A welding wire feeder is live at welding voltage and stands on an insulating plate on a robot's elbow. The plate's own screws are earthed, and their heads lie in recesses right under the feeder. Something must part the two.

In the plate's x and y, mm:

- Feeder foot: 170 x 170, centred at (45, 20), held by M6 screws on a 150 mm square about the same centre.
- Earthed screws at (14, ±30) and (128, ±30), in recesses 20 across.
- The plate's rear edge is at x = -49. A gas valve begins at x = 150, a metal bracket at y = -70.
- The feeder weighs about 5 kg, shakes with the arm and must stand firm and level.
- Metal dust settles here.
- Quantity: 300 a year.

The two front recesses reach to x = 138, while the feeder's foot ends at x = 130. A sheet cut to the foot would leave earthed screws open to metal dust right beside a live edge. I therefore run it on to x = 148, 10 mm past the recesses and 2 mm short of the valve.

On the other sides it stands out beyond the foot by 3 to 8 mm and stays 2 mm clear of the bracket. That makes 196 x 180 mm, with 6 mm corner radii.

The material must insulate and must not creep away under the feeder's screws. Acetal sheet, 2 mm thick, is stiff enough to bridge the 20 mm recesses and keep the foot level. It is laser-cut, with four 6.6 mm holes for the feeder's screws and none over the earthed ones.

The model, in build123d:

```python
"""Feeder liner. Covers the earthed screws of the feeder plate."""

from collections import namedtuple
from build123d import *

UP = (0, 0, 1)
Thread = namedtuple("Thread", "pitch core clearance head key counterbore")
METRIC = {3: Thread(0.5, 2.5, 3.4, 5.5, 2.5, 6.5), 4: Thread(0.7, 3.3, 4.5, 7, 3, 8), 5: Thread(0.8, 4.2, 5.5, 8.5, 4, 10),
          6: Thread(1, 5, 6.6, 10, 5, 11), 8: Thread(1.25, 6.8, 9, 13, 6, 15), 10: Thread(1.5, 8.5, 11, 16, 8, 18),
          16: Thread(2, 14, 18, 24, 14, 26)}
FEEDER_FLOOR = 236
FEEDER_PLATE = (246, 236, 12)
FEEDER_FOOT, FEEDER_AT = (170, 170, 8), (45, 20)
LINER = (196, 180)
LINER_AT = (50, 22)
BUSH_COLLAR = 3
SHEET = 2


def over(plane):
    """The plane turned over about its x axis."""
    return Plane(plane.origin, plane.x_dir, -plane.z_dir)


def corners(long, wide, x=0, y=0):
    return [(x + i * long / 2, y + j * wide / 2) for i, j in ((-1, -1), (1, -1), (1, 1), (-1, 1))]


def outline(points):
    """A sketch through corners (x, y) or (x, y, radius)."""
    with BuildSketch() as sketch:
        with BuildLine():
            Polyline([p[:2] for p in points], close=True)
        make_face()
        for x, y, radius in (p for p in points if len(p) == 3):
            fillet(sketch.vertices().sort_by_distance((x, y, 0))[0], radius)
    return sketch.sketch


def oblong(long, wide, radius=0, x=0, y=0):
    return outline([(*p, radius) if radius else p for p in corners(long, wide, x, y)])


def discs(d, spots=((0, 0),)):
    with BuildSketch() as sketch:
        with Locations(*spots):
            Circle(d / 2)
    return sketch.sketch


def pierced(blank, *holes):
    with BuildSketch() as flat:
        add(blank)
        for hole in holes:
            add(hole, mode=Mode.SUBTRACT)
    return flat.sketch


Holes = namedtuple("Holes", "name plane spots d deep kind")  # drilled, tapped, reamed or counterbored


class Bolts(namedtuple("Bolts", "name size long plane spots grip standard", defaults=["ISO4762"])):
    """A screwed joint. The plane is the face with the threads and looks toward the heads."""

    def tapped(self):
        return Holes(self.name, self.plane, self.spots, self.size, self.long - self.grip + 2 * METRIC[self.size].pitch, "tapped")

    def drilled(self, below_head=0):
        return Holes(self.name, self.plane.offset(self.grip - below_head), self.spots, METRIC[self.size].clearance, self.grip - below_head + 1, "drilled")

    def drilled_from_joint(self):
        return Holes(self.name, over(self.plane), [(x, -y) for x, y in self.spots], METRIC[self.size].clearance, self.grip + 1, "drilled")

    def counterbored(self, deep, d=None, washer=0):
        return Holes(self.name, self.plane.offset(self.grip + deep), self.spots, d or METRIC[self.size].counterbore, deep + washer, "counterbored")

    def clearance(self):
        return discs(METRIC[self.size].clearance, self.spots)

    def on(self, plane):
        return self._replace(plane=plane)

    def heads(self):
        return [self.plane.location * Pos(x, y, self.grip) for x, y in self.spots]


FEEDER_BED = Plane.XY.offset(FEEDER_FLOOR + FEEDER_PLATE[2])
FEEDER_BOLTS = Bolts("Feeder screw", 6, 25, FEEDER_BED, corners(150, 150, *FEEDER_AT), SHEET + FEEDER_FOOT[2] + BUSH_COLLAR)
sketch = pierced(oblong(*LINER, 6, *LINER_AT), FEEDER_BOLTS.clearance())
thick = SHEET

with BuildPart() as piece:
    extrude(sketch, thick, dir=UP)

result = piece.part
```
